In a sealed LED spotlight, this part gathers the light into a forward beam. Heights are from the front of the LED's disc.

- LED: a dome 4 mm across and 2.4 high, in the middle of the disc.
- Two screw heads, 3.8 mm across and 2 high, stand on the disc 6.4 mm either side of centre.
- Barrel bore: 17 mm. The window's inner face lies at 10.5 mm.
- A 17 × 1.5 O-ring lies under the window in a rebate 1.15 mm deep, open toward the axis; it must not creep inward when squeezed.
- The window must close on the barrel, not on this part.
- Warm, dry air; removed by hand when the LED is changed.
- 120 a year.

I let one turned piece do two jobs: reflect, and back up the O-ring. Aluminium takes a polish that serves as the mirror, so no coating is needed, and it stands the LED's warmth.

The outside is 16.9 mm, a slip fit in the bore, and its rim closes the open side of the rebate. At 10.3 mm high it stops 0.2 mm short of the glass, so the window seats on the barrel.

The screw heads leave a circle of 9 mm between them. A neck 8.6 mm across stands there on the disc, and at 2.4 mm high it lifts the wide part over the heads.

A 6 mm hole clears the dome. From there the cone opens to 15.3 mm over 8.5 mm of height, about 29° from the axis, which uses nearly the whole bore and leaves a narrow flat rim.

The model, in FreeCAD:

```python
"""Spot reflector. Its neck stands on the LED module, between the screws; its rim keeps the window's O-ring in its rebate."""

import math
import FreeCAD as App
import Part
from FreeCAD import Vector

LEAD_IN = 0.3
LED_HOLE_D = 6
BARREL_L = 72.5
BARREL_BORE = 17
BARREL_FLOOR = 60
EMITTER_T = 2
SPOT_REFLECTOR_L, SPOT_CONE_L, SPOT_NECK_D, SPOT_NECK_L = BARREL_L - BARREL_FLOOR - EMITTER_T - 0.2, 8.5, 8.6, 2.4


def section(*points):
    """Half the section of a round piece, from (diameter, z) corners."""
    corners = [Vector(d / 2, 0, z) for d, z in points]
    return Part.Face(Part.makePolygon(corners + corners[:1]))


def land(d, z0, z1, start=0, end=0):
    """The corners of one diameter from z0 to z1, with a chamfer at either end (negative in a bore)."""
    way = math.copysign(1, z1 - z0)
    first = [(d - 2 * start, z0), (d, z0 + way * abs(start))] if start else [(d, z0)]
    return first + ([(d, z1 - way * abs(end)), (d - 2 * end, z1)] if end else [(d, z1)])


high = SPOT_REFLECTOR_L
profile = section(*land(SPOT_NECK_D, 0, SPOT_NECK_L), *land(BARREL_BORE - 0.1, SPOT_NECK_L, high, LEAD_IN),
                  (BARREL_BORE - 1.7, high), (LED_HOLE_D, high - SPOT_CONE_L), (LED_HOLE_D, 0))

result = profile.revolve(Vector(0, 0, 0), Vector(0, 0, 1), 360)
Part.show(result)
```
